This half of a two-piece shaft collar is drawn onto a 1-1/4-12 UNF-3A right-hand thread, pitch diameter 30.26 to 30.38 mm, by two 1/4-28 UNF screws pulling 15.1 kN each. From the point where the shaft axis meets the flat thrust face, the screw axes lie 21 mm to either side and 6.35 mm deep, square to the parting plane through the shaft axis, and the screws end 13.05 mm past that plane; the other half stops 0.8 mm short of it, is 52.4 mm outside and 12.7 mm wide, and must lie flush, with a thread-groove centre meeting the face plane on the parting plane, at the right when seen from the face with this half uppermost. A hub of 36 to 46 mm diameter puts 10 kN on the face, in oily indoor air, and 5,000 low-cost pieces are needed a year.

The screws must find enough thread in a curved rim, and the half must grip the shaft before it meets its mate.

Free-cutting steel, turned from bar as a full ring and then split, keeps machining cheap and lets one helix run through both halves. The split face stands 0.8 mm from the parting plane, which leaves a 1.6 mm gap. Thread play is only about 0.2 mm, so the gap stays open.

The 1/4-28 holes run right through. The rim cuts them off at a slant, leaving 9.2 mm of thread whole all round. Shear at the thread root is 15,100 / (π × 6.35 × 9.2 × 0.875) = 94 N/mm². A small chamfer to 6.75 mm opens each mouth.

The bore has a 30.45 mm pitch diameter. Its root is opened to 32.05 mm, so the flanks wedge and the shaft's crests stay clear. A shallow turned line marks the thrust face, because a half fitted upside down is half a pitch out of step.

The part in build123d (millimetres):

```python
"""Tapped half. The origin is on the shaft axis in the face away from the hub; the thrust face is at Z = WIDTH, and the parting plane is Y = 0."""

from functools import cache
from math import radians, tan
from build123d import *

INCH = 25.4
OUTSIDE_D = 52.4
WIDTH = INCH / 2
RIM_CHAMFER = 0.6
GAP = 1.6  # the saw cut, which stays open on the shaft
GROOVE_D = 39  # a fine turned line that marks the working face of both halves
GROOVE_RADIUS = 0.5
GROOVE_DEPTH = 0.09
BORE_PITCH_D = 30.45  # the middle of class 3B
BORE_ROOT = 32.05  # clear of the shaft's crests, so that the flanks wedge when the halves close
BORE_MINOR = 29.6
BORE_PITCH = INCH / 12
THREAD_ANGLE = 60
FLANK_SLOPE = tan(radians(THREAD_ANGLE / 2))
ROOT_FLAT = BORE_PITCH / 2 - (BORE_ROOT - BORE_PITCH_D) * FLANK_SLOPE
LEAD_IN_D = 33
LEAD_IN = (LEAD_IN_D - BORE_MINOR) / 2
SCREW_D = INCH / 4
SCREW_OFFSET = 21
CLEARANCE_D = 6.75
DRILL_POINT = 140  # the clearance drill's point chamfers the mouth of the tapped hole
SCREW_AXES = [(-SCREW_OFFSET, WIDTH / 2), (SCREW_OFFSET, WIDTH / 2)]


def thread_turn():
    """One turn of the bore thread's groove."""
    inner, root = BORE_MINOR / 2 - 0.1, BORE_ROOT / 2
    mouth = ROOT_FLAT + 2 * (root - inner) * FLANK_SLOPE
    with BuildPart() as turn:
        with BuildLine() as path:
            Helix(BORE_PITCH, BORE_PITCH, root)
        with BuildSketch(Plane.XZ):
            Polygon((inner, -mouth / 2), (root, -ROOT_FLAT / 2), (root, ROOT_FLAT / 2), (inner, mouth / 2), align=None)
        sweep(path=path.line, is_frenet=True)
    return turn.part


@cache
def ring():
    """Both halves as one ring: one helix runs through the pair, and meets the split at the same place in every collar."""
    turn = thread_turn()
    with BuildPart() as part:
        Cylinder(OUTSIDE_D / 2, WIDTH, align=(Align.CENTER, Align.CENTER, Align.MIN))
        chamfer(part.edges().filter_by(GeomType.CIRCLE), RIM_CHAMFER)
        Hole(BORE_MINOR / 2)
        chamfer(part.edges().filter_by(GeomType.CIRCLE).group_by(SortBy.RADIUS)[0], LEAD_IN)
        with BuildSketch(Plane.XZ):
            with Locations((GROOVE_D / 2, WIDTH - GROOVE_DEPTH + GROOVE_RADIUS)):
                Circle(GROOVE_RADIUS)
        revolve(axis=Axis.Z, mode=Mode.SUBTRACT)
        for lead in range(-1, round(WIDTH / BORE_PITCH) + 1):
            add(Pos(Z=lead * BORE_PITCH) * turn, mode=Mode.SUBTRACT)
    return part.part


with BuildPart() as half:
    add(ring())
    split(bisect_by=Plane.XZ.offset(-GAP / 2), keep=Keep.BOTTOM)
    with Locations(Plane.XZ.offset(-GAP / 2)), Locations(SCREW_AXES):  # 1/4-28 UNF-2B, right through to the rim
        CounterSinkHole(SCREW_D / 2, CLEARANCE_D / 2, counter_sink_angle=DRILL_POINT)

result = half.part
```
